Behind a robot's elbow the two forearm covers leave a gap that looks into the frame. This piece shuts it against fingers and dust. Datum: elbow axis, forearm toward -x, y up; z from the mid-plane.

- Covers: their sloping back runs from (32.5, 1.5) to (-14, 70) and on to (-30, 83), 1.4 thick, and laps this piece's edges. Their sides lean in from z ±46 at y 32 to ±33 at y 73 and ±17 at y 83. The gap in the back is 70.4 wide up to y 39, narrows to 52.4 at y 67 and ends at y 75.3.
- Upper arm: its end, 29.7 in radius, turns just below.
- Side arms of the frame: at z ±36 beside the gap. Their cranks reach back to a line from (-6, 37.5) to (-17, 54).
- Forearm tube: 26 square inside, centred on y 60, open end at x -36. Spacers of 8 mm cross it at x -43 and -56, y 52.5 and 67.5; they are pressed in after this piece is in place.
- No load but a hand's push.
- 400 a year.

The tube's open end points at the gap, so I let it hold the cover. A hollow square spigot, 25.4 outside with a 1.2 wall, slides 15 mm into the tube. The two spacers at x -43 then pass through 8.6 holes in it and lock it, so it needs no screws of its own. It ends 1 mm short of the next pair.

The closing wall is a 4 mm slab that follows the covers' slope, 1.7 inside their outer face, which leaves 0.3 under the 1.4 skin. It starts at y 33, which clears the turning arm by 3.3 while the piece sits square. It is 71.4 wide, so 0.3 is left to each side arm; from y 47 up it narrows with the covers' sides. The top edge is blunted at y 75.5, where it lies under the covers.

The wall's foot needs that room: the spigot's play of 0.6 over 15 mm lets the piece tip by 0.04, and 53 mm out that lowers the foot by 2.1. A wall from y 31.5 would have only 1.8 and rub on the turning arm; from y 33 it keeps 1.2 when it is tipped.

A sloping slab with a cross-drilled box on its inner side would need slides in a mould, and 400 a year don't repay that. It is sintered from PA12 powder and dyed grey.

CAD program (CadQuery, mm):

```python
"""Elbow cover. Closes the gap behind the elbow; its spigot sits in the forearm tube, where two spacers pass through it."""

import math
import cadquery as cq

DOG = 60
PRINT_PLAY = 0.3
SLEEVE_D = 8
WALL = 1.4
DRAFT = 0.6
FORE_WAIST = (22.5, 23, 13, 13.5, 3, 1.6, 0)
DOG_OUT, DOG_KNEE, DOG_CREASE, DOG_TOP = 46, 32, (73, 33), 17
DOG_OUTLINE = [(-21.5, -26), (14.5, -26), (32.5, 1.5), (-14, 70), (-30, 83), (-82.5, 83)]
DOG_BEVEL = 4
DOG_IN = 36
FOOT_Y = 33  # where the wall starts; its foot sinks by 2.1 when the spigot tips in the tube
FORE_TUBE = 30
FORE_TUBE_WALL = 2
FORE_TUBE_X = (-211, -36)
DOG_BOLTS = [(x, DOG + y) for x in (-56, -43) for y in (-7.5, 7.5)]


def block(x0, x1, y0, y1, z0, z1):
    return cq.Workplane("XY", origin=(x0, y0, z0)).box(x1 - x0, y1 - y0, z1 - z0, centered=False)


def trim(body, point, way):
    """Cuts off all that lies beyond a plane, given by a point and its outward direction."""
    plane = cq.Plane(origin=cq.Vector(point), normal=cq.Vector(way))
    return body.cut(cq.Workplane(plane).rect(600, 600).extrude(300))


LEAN = math.tan(math.radians(DRAFT))


def facets(planes, wall=0.0):
    """The convex body behind (point, outward direction) planes, drawn in by wall."""
    body = block(-130, 60, -50, 110, -8, 60)
    for point, way in planes:
        way = cq.Vector(way).normalized()
        body = trim(body, cq.Vector(point) - way * wall, way)
    return body


def wall_plane(a, b):
    """The drafted wall along an edge of an anticlockwise outline."""
    return (*a, 0), cq.Vector(b[1] - a[1], a[0] - b[0], 0).normalized() + cq.Vector(0, 0, LEAN)


def bevel(a, b, size):
    """The plane that breaks the edge between two others."""
    (p, n), (q, m) = ((cq.Vector(p), cq.Vector(n).normalized()) for p, n in (a, b))
    return p + (m - n * n.dot(m)) * ((q - p).dot(m) / (1 - n.dot(m) ** 2)) - (n + m).normalized() * size, n + m


DOG_WALLS = [wall_plane(a, b) for a, b in zip(DOG_OUTLINE, DOG_OUTLINE[1:] + DOG_OUTLINE[:1])]
FORE_TOP = DOG + FORE_WAIST[1]
DOG_FACES = [
    ((0, DOG_KNEE, DOG_OUT), (0, DOG_OUT - DOG_CREASE[1], DOG_CREASE[0] - DOG_KNEE)),
    ((0, *DOG_CREASE), (0, DOG_CREASE[1] - DOG_TOP, FORE_TOP - DOG_CREASE[0])),
]

back, half = DOG_WALLS[2], FORE_TUBE / 2 - FORE_TUBE_WALL - PRINT_PLAY
face = cq.Vector(back[0]) - back[1] * (WALL + 0.3)
room = facets(
    [
        *DOG_WALLS[2:5],
        *DOG_FACES,
        *(bevel(side, back, 0.7 * DOG_BEVEL) for side in DOG_FACES),
        ((7.6, 0, 0), (1, -0.12, 0)),
        ((0, FOOT_Y - WALL - 0.3, 0), (0, -1, 0)),
        ((0, 0, DOG_IN - 0.3 + WALL + 0.3), (0, 0, 1)),
    ],
    WALL + 0.3,
)
wall = trim(room, face - back[1] * 4, back[1] * -1)
wall = wall.cut(block(-60, 0, 75.5, 90, -40, 40))  # blunts the edge that lies under the forearm covers


def bar(side, radius):
    """A square bar with round edges, along the forearm tube."""
    return (
        cq.Workplane("YZ", origin=(FORE_TUBE_X[1] - 15, DOG, 0))
        .rect(side, side)
        .extrude(53)
        .edges("|X")
        .fillet(radius)
    )


stem = bar(2 * half, 1.5).cut(bar(2 * half - 2.4, 0.3))
stem = trim(stem, face - back[1] * 3, back[1])

bolts = cq.Workplane("XY").pushPoints(DOG_BOLTS[2:]).circle(SLEEVE_D / 2 + PRINT_PLAY).extrude(half)
result = trim(wall.union(stem), (0, 0, 0), (0, 0, -1)).cut(bolts).mirror("XY", union=True)
```
